- Carries the upright shaft of a pallet stacker's steering handle, and stops it at 90 degrees each way.
- It stands on a 6 mm steel plate, whose top is the datum. Four M5 screws come up through it on a 60 mm circle and reach 11 mm in.
- Two taper roller bearings, 25 x 47 x 15, mounted back to back, lie at 0 to 15 and 32 to 47 mm height.
- The shaft has a tongue, 20 mm wide and 34 mm long from the axis, at 49 to 57 mm height. It points forward when the handle is straight.
- A collar on the shaft begins at 57 mm.
- Loads: 300 N at the grips, 519 mm up; 120 N m against either stop.
- 300 a year.

Both bearing seats must be in line, so the housing is one turned piece. Aluminium 6061-T6 cuts quickly and is strong enough, and anodising protects it.

The seats are 47 mm bores at each end, with a 42 mm bore between them. The 17 mm long shoulder keeps the outer rings apart. An outside diameter of 72 mm leaves 3.5 mm of metal outside the M5 threads, which are 14 mm deep, and the bearing seat leaves 4 mm inside them.

The stop is part of the housing. The wall rises 8 mm above the upper bearing, to 55 mm, and is milled away except behind a line 10 mm from the axis. Turned 90 degrees, the 20 mm tongue lies flat against that face. There 120 N m at 27.5 mm make 4.4 kN on about 60 mm2, or 72 MPa, well under the alloy's yield. The rim ends 2 mm below the shaft's collar.

CAD program (build123d, mm):

```python
"""Tiller housing."""

import math
from build123d import *

Z = Vector(0, 0, 1)
PITCH = {3: 0.5, 4: 0.7, 5: 0.8, 6: 1, 8: 1.25, 10: 1.5, 12: 1.75, 16: 2}
TILLER_BEARING, HOUSING_D, HOUSING_H, HOUSING_PCD = (25, 47, 15), 72, 47, 60  # 32005, back to back and set by a lock nut on the shaft
TONGUE_HALF = 10
STOP_H = 8


def at_z(z):
    return Plane.XY.offset(z)


def polar(r, angle, centre=(0, 0)):
    return centre[0] + r * math.cos(math.radians(angle)), centre[1] + r * math.sin(math.radians(angle))


def bolt_circle(d, count, start=0, centre=(0, 0)):
    return [polar(d / 2, start + k * 360 / count, centre) for k in range(count)]


def edges_of(corners, closed=True):
    """Lines and tangent arcs through corners (u, v) or (u, v, radius)."""
    points, runs, edges = [Vector(c[0], c[1]) for c in corners], [], []
    for k, (p, c) in enumerate(zip(points, corners)):
        if len(c) > 2 and c[2]:
            a, b = (points[k - 1] - p).normalized(), (points[(k + 1) % len(points)] - p).normalized()
            half = math.acos(a.dot(b)) / 2
            runs.append((p + a * (c[2] / math.tan(half)), p + (a + b).normalized() * (c[2] / math.sin(half) - c[2]), p + b * (c[2] / math.tan(half))))
        else:
            runs.append((p,))
    for k, run in enumerate(runs):
        ahead = runs[(k + 1) % len(runs)][0]
        if len(run) == 3:
            edges.append(Edge.make_three_point_arc(*run))
        if (closed or k < len(runs) - 1) and (ahead - run[-1]).length > 1e-6:
            edges.append(Edge.make_line(run[-1], ahead))
    return edges


def sketch(plane, corners):
    face = Face(Wire(edges_of(corners)))
    return plane * (face if face.normal_at().Z > 0 else -face)


def rect(u0, u1, v0, v1, r=0):
    return [(u0, v0, r), (u1, v0, r), (u1, v1, r), (u0, v1, r)]


def along_z(corners, z0, z1, mode=Mode.ADD):
    extrude(sketch(at_z(z0), corners), z1 - z0, mode=mode)


def facing(spot, way):
    return Plane(spot, z_dir=way).location


def rounds(d, spots, way, length, mode=Mode.ADD):
    with Locations(*(facing(s, way) for s in spots)):
        Cylinder(d / 2, length, align=(Align.CENTER, Align.CENTER, Align.MIN), mode=mode)


def holes(d, spots, way, depth):
    rounds(d, spots, way, depth, Mode.SUBTRACT)


def turn(profile, mode=Mode.ADD, place=Location()):
    """Revolves corners (radius, z) about the z axis of place."""
    revolve(place * sketch(Plane.XZ, profile), Axis(place), mode=mode)


def blind_holes(d, spots, way, depth):
    for spot in spots:
        turn([(0, 0), (d / 2, 0), (d / 2, depth), (0, depth + 0.3 * d)], Mode.SUBTRACT, facing(spot, way))


def tapped_blind(d, spots, way, depth, pitch=None):
    pitch = pitch or PITCH[d]
    blind_holes(d - pitch, spots, way, depth + 3 * pitch)
    holes(d, spots, way, depth)


def on_z(z, spots):
    return [(x, y, z) for x, y in spots]


HOUSING_SCREWS = bolt_circle(HOUSING_PCD, 4, 45)


def make_turned(outside, inside=()):
    """outside runs up the z axis, inside down again; an end that no bore reaches is solid."""
    foot, top = outside[0][1], outside[-1][1]
    hollow = [*inside] if inside and inside[-1][1] == foot else [*inside, (0, inside[-1][1] if inside else top), (0, foot)]
    with BuildPart() as p:
        turn([*outside, *hollow])
    return p.part


SECTOR_TOP, UPPER_SEAT = HOUSING_H + STOP_H, HOUSING_H - TILLER_BEARING[2]
HOUSING_LINES = ([(HOUSING_D / 2 - 0.5, 0), (HOUSING_D / 2, 0.5), (HOUSING_D / 2, SECTOR_TOP - 0.5), (HOUSING_D / 2 - 0.5, SECTOR_TOP)],
                 [(r + TILLER_BEARING[1] / 2 - 0.01, z) for r, z in ((1, SECTOR_TOP), (1, HOUSING_H + 0.5), (0, HOUSING_H - 0.5), (0, UPPER_SEAT), (-2.5, UPPER_SEAT),
                                                                     (-2.5, TILLER_BEARING[2]), (0, TILLER_BEARING[2]), (0, 0.5), (0.5, 0))])

with BuildPart() as p:
    add(make_turned(*HOUSING_LINES))
    tapped_blind(5, on_z(0, HOUSING_SCREWS), Z, 14)
    along_z(rect(-HOUSING_D, TONGUE_HALF, -HOUSING_D, HOUSING_D), HOUSING_H, SECTOR_TOP, Mode.SUBTRACT)

result = p.part
```
